The right shoulder of a toy robot has a fixed black dome in two halves, with the arm turning between them. This is the rear half. Datum: shoulder axis, which runs fore and aft, and the seam plane of the body.

- Arm: its disc has a radius of 9.9 mm, reaches 2.5 mm to each side of the seam and has a 5.25 mm bore. It swings 51°.
- During assembly the arm must hang on this half alone, with the front open.
- Front half: its boss ends 2.2 mm in front of the seam and takes a 2 × 12 mm screw from behind, with a 3.8 mm head.
- Torso: a 2 mm peg, 9.1 mm inboard of the axis and 5.2 mm below it. Its shoulder lies 10.4 mm behind the seam.
- Loads: 30 N mm from a forced arm, and drops from table height.
- Visible surface; 200,000 a year.

Hanging the arm on this half means the pivot belongs here. It is a stud of 4.9 mm at its tip, widening slightly with draft, and it reaches through the disc to 2.2 mm in front of the seam, where the other boss meets it. A lead-in at the tip helps the arm on.

The stud is hollow. The screw passes through a 2.25 mm hole, which leaves about 1.3 mm of wall, and its head sinks into a well from behind. So one screw closes the dome and runs through the pivot.

The shell starts 2.75 mm from the seam, 0.25 mm clear of the turning disc. It is a ball of 9.7 mm radius with a 1.3 mm wall, which widens by 12° toward the torso.

A tab 5 mm wide and 1.2 mm thick takes the torso's peg in a 2.1 mm hole and is cemented there. I mould it in black ABS, which bonds well and needs no paint.

CAD program (OpenSCAD, mm):

```openscad
// Right dome rear.

$fn = 96;

DRAFT = 0.6;  // bosses, ribs and bores
FIT = 0.1;  // added to the peg's diameter for its hole
RUN = 0.25;  // play of a moulded pivot
PIVOT_SCREW = [2, 12, 3.8, 1.65];
SPIGOT = 0.8;  // part of the floor under the screw's head; no boss enters this post
PEG_D = 2;
DOME_R = 9.7;
DOME_AIM = 18;
DOME_FLARE = 12;
DOME_WALL = 1.3;
DOME_BASE = 7;
DOME_BASE_AIM = 30;
DOME_PEG = 10.5;
DOME_TAB_Y = [9.2, 10.4];
SHOULDER_PIN = 5;  // the pivot
SHOULDER_MEET = -2.2;  // the y where its two parts meet
ARM_DISC_T = 2.5;

// A round boss or hole along y, of diameter d at start, narrowing toward end (widening, if the draft is negative).
module pin(d, start, end, draft = DRAFT)
    translate([0, start, 0])
        rotate([-90, 0, 0])
            cylinder(h = end - start, r1 = d / 2, r2 = d / 2 - (end - start) * tan(draft));

// The left shoulder dome about the shoulder's axis: a ball that flares into the torso.
module dome_skin(wall = 0, base = DOME_BASE) {
    r = DOME_R - wall;
    length = 2 * DOME_BASE;
    root = [r * sin(90 - DOME_FLARE), r * cos(90 - DOME_FLARE)];
    intersection() {
        rotate([0, 90 - DOME_AIM, 0])
            rotate_extrude()
                polygon([
                    for (a = [0:2:90 - DOME_FLARE]) [r * sin(a), r * cos(a)],
                    [root[0] + (length + root[1]) * tan(DOME_FLARE), -length],
                    [0, -length]
                ]);
        rotate([0, -DOME_BASE_AIM, 0])
            translate([-base, -20, -20])
                cube(40);
    }
}

// Where the screw's head bears.
function seat(meet) = meet + SPIGOT + 1.4;

module post(screw, meet, outer)
    pin(screw[2] + 2.8, meet, outer, -DRAFT);

module well(screw, meet, outer)
    pin(screw[2] + 0.4, seat(meet), outer, -DRAFT);

// A pivot along y with a lead-in at its tip; it widens toward its root.
module stud(d, tip, root, lead = 0.4) {
    long = root - tip;
    translate([0, tip, 0])
        rotate([-90, 0, 0])
            rotate_extrude()
                polygon([
                    [0, 0],
                    [d / 2 - lead, 0],
                    [d / 2, lead],
                    [d / 2 + (long - lead) * tan(DRAFT), long],
                    [0, long]
                ]);
}

DOME_Y = ARM_DISC_T + RUN;  // the arm's disc turns between the two halves

module dome_tab()
    rotate([0, -DOME_BASE_AIM, 0])
        translate([-DOME_PEG - 2.5, DOME_TAB_Y[0], -2.5])
            cube([DOME_PEG + 2.5 - 4.5, DOME_TAB_Y[1] - DOME_TAB_Y[0], 5]);

// The arm is hung on the hollow pivot.
module pivot()
    intersection() {
        union() {
            stud(SHOULDER_PIN - 0.1, SHOULDER_MEET, DOME_Y + 1);
            post(PIVOT_SCREW, DOME_Y, 15);
        }
        dome_skin(DOME_WALL / 2);
    }

// The rear half of the left dome.
module dome_half()
    difference() {
        union() {
            intersection() {
                difference() {
                    dome_skin();
                    dome_skin(DOME_WALL, DOME_BASE + 1);
                }
                translate([-20, DOME_Y, -20])
                    cube(40);
            }
            pivot();
            dome_tab();  // the tab is pegged and cemented to its torso shell
        }
        rotate([0, -DOME_BASE_AIM, 0])
            translate([-DOME_PEG, 0, 0])
                pin(PEG_D + FIT, 0, 15, 0);
        well(PIVOT_SCREW, DOME_Y, 15);
        pin(PIVOT_SCREW[0] + 0.25, SHOULDER_MEET - 1, 15, 0);
    }

mirror([1, 0, 0])
    dome_half();
```
